A fuse switch is screwed to a flat back plate by four feet at the corners of its plastic housing. Heights are measured up or down from the housing's middle.

- Each foot lies on the housing's flat back and is held by one M3 countersunk screw at height 43.8, put in from behind. The screw stands 6.5 mm from the housing's side face, which the foot must not pass.
- The housing ends at height 51 at most. An M5 screw beyond it holds the foot to the back plate, and should not need exact drilling.
- Ridges on the housing's back stand 1.5 mm proud and must not touch the back plate.
- The switch weighs about 2.55 kg with fuses. Forcing the handle with 21 Nm puts about 53 N sideways on each foot: 21 Nm over four screws, 99 mm from their centre.
- Dry cabinet.
- 80,000 a year.

A flat blank is enough, as housing and back plate are parallel. It is stamped from 2 mm S355 and zinc plated. The 2 mm holds the ridges 0.5 mm off the back plate. It also takes the countersink, which is 1.4 mm deep, so the M3 head doesn't stand out towards the plate.

The width is 13 mm, twice the distance from the screw to the housing's side, so the foot ends flush there. Its inner end is round about the screw.

The outer end is a fork, with a slot 5.3 mm wide that starts at height 54 and is open at the tip, 62.5. The M5 screw can sit anywhere along it, which forgives the drilling up and down. Sideways the screw has only 0.3 mm of play; beyond that the foot has to turn about its M3 screw. It may turn inwards only, as outwards it would pass the housing's side, so the left and right holes are better drilled slightly too close together than too far apart. The lower feet can be set down over screws that are already started. Each prong is 3.85 × 2 mm; 53 N sideways at its tip, 6 mm out, bends it at 53 × 6 / (2 × 3.85² / 6) = 64 MPa.

The model, in FreeCAD:

```python
"""Foot. The origin is on the M3 screw's axis, at height 43.8, on the face against the housing; z points to the fork's tip and y to the back plate."""

import FreeCAD as App
import Part
from FreeCAD import Vector

FOOT_W, FOOT_T, FOOT_TIP, FOOT_SLOT, FOOT_SLOT_END = 13, 2, 62.5, 5.3, 54  # slot for an M5 screw
FOOT_HOLE_Z, FOOT_HOLE, FOOT_SINK = 43.8, 4, 6.8


def line(x0, z0, x1, z1):
    return Part.LineSegment(Vector(x0, 0, z0), Vector(x1, 0, z1)).toShape()


def arc(x0, z0, x1, z1, x2, z2):
    return Part.Arc(Vector(x0, 0, z0), Vector(x1, 0, z1), Vector(x2, 0, z2)).toShape()


tip, prong = FOOT_TIP - FOOT_HOLE_Z, (FOOT_W - FOOT_SLOT) / 2
outer, inner = FOOT_W / 2, FOOT_SLOT / 2
middle = (FOOT_W - prong) / 2
shoulder = tip - prong / 2
slot_end = FOOT_SLOT_END - FOOT_HOLE_Z

outline = Part.Wire([
    arc(outer, 0, 0, -outer, -outer, 0),
    line(-outer, 0, -outer, shoulder),
    arc(-outer, shoulder, -middle, tip, -inner, shoulder),
    line(-inner, shoulder, -inner, slot_end + inner),
    arc(-inner, slot_end + inner, 0, slot_end, inner, slot_end + inner),
    line(inner, slot_end + inner, inner, shoulder),
    arc(inner, shoulder, middle, tip, outer, shoulder),
    line(outer, shoulder, outer, 0),
])
foot = Part.Face(outline).extrude(Vector(0, FOOT_T, 0))

# 90 degree countersink
hole = Part.makeCylinder(FOOT_HOLE / 2, FOOT_T, Vector(0, 0, 0), Vector(0, 1, 0))
sink = Part.makeCone(FOOT_SINK / 2, FOOT_HOLE / 2, (FOOT_SINK - FOOT_HOLE) / 2,
                     Vector(0, FOOT_T, 0), Vector(0, -1, 0))

result = foot.cut(hole).cut(sink)
Part.show(result)
```
